Air in a dehumidifier would slip under its rear coil instead of passing through it. This piece blocks that gap, across a plastic drain pan. Take the pan's centre and the underside of its rim as datum. The pan's wet floor falls steadily from 20.8 mm below at the right end (+374 mm) to 33.8 mm below at the left (−374 mm), and its end walls lean out by 4° to ±376 mm. The coil's flat underside is 15.5 mm below the datum, from −334.5 to +339.5 mm. Beyond it, upright baffles end 3 mm above the datum. The drain is at −344.5 mm, and stray water behind the piece must reach it. The pressure is under 200 Pa. The pan stays wet; 3,000 a year.

The gap under the coil grows from 5.9 to 17.6 mm, and both pan and coil vary, so a soft seal suits it better than a rigid strip. I use closed-cell foam, which does not soak up the pan's water, die cut from 10 mm sheet and glued into the pan.

The lower edge follows the sloping floor, with 4 mm radii at the pan's corners. Under the coil, the free height is the gap divided by 0.7, from 8.4 to 25.2 mm, so the foam is squeezed by 30 % all along. The ends rise to 5 mm above the datum, and the baffles press 2 mm into them.

A notch 8 mm wide and 4 mm high at the drain lets water through. Little air gets past it.

The part in CadQuery (millimetres):

```python
"""Coil dam."""

from math import radians, tan
import cadquery as cq

BAY_L, BAY_R = -273, 522  # the air bay between partition and end wall
BAY_X = (BAY_L + BAY_R) / 2
COIL_X = -208
COIL_Z = 208.5
COIL_L = 670
END_PLATE = 2
SQUEEZE = 0.3
FOAM_T = 10
DAM_Y = 122
BAFFLE_GAP = 3
PAN_Y, PAN_Z, PAN_RIM, PAN_WALL, PAN_DEEP, PAN_FALL, PAN_DRAFT = (2, 185), 224, 18, 2.2, 29, 1, 4  # the wall is drawn from 3 mm sheet
DRAIN_X = -220
PAN_SIZE = (BAY_R - BAY_L - 2, PAN_Y[1] - PAN_Y[0])


def dam_outline():
    """Corners (x, height, radius): along the pan's wet side with a notch at the drain, and back under the condenser's frame."""
    def floor(x):
        return PAN_WALL - PAN_DEEP + (x + sum(PAN_Y) / 2 - DAM_Y) * tan(radians(PAN_FALL))

    wall, top, notch = PAN_SIZE[0] / 2 - PAN_RIM - PAN_WALL, BAFFLE_GAP + 2, DRAIN_X - BAY_X
    foot, ends = wall - PAN_DEEP * tan(radians(PAN_DRAFT)), [COIL_X + COIL_L + END_PLATE - BAY_X, COIL_X - END_PLATE - BAY_X]
    seats = [(x, floor(x) + (COIL_Z - PAN_Z - floor(x)) / (1 - SQUEEZE), 1) for x in ends]
    return [(-wall, top, 1), (-foot, floor(-foot), 4), *[(notch + u, floor(notch + u) + v, 1) for u, v in ((-4, 0), (-4, 4), (4, 4), (4, 0))],
            (foot, floor(foot), 4), (wall, top, 1), (ends[0], top, 1), *seats, (ends[1], top, 1)]


dam = cq.Workplane("XY").polyline([corner[:2] for corner in dam_outline()]).close().extrude(FOAM_T)
for x, y, r in dam_outline():
    dam = dam.edges(cq.selectors.NearestToPointSelector((x, y, FOAM_T / 2))).fillet(r)

result = dam
```
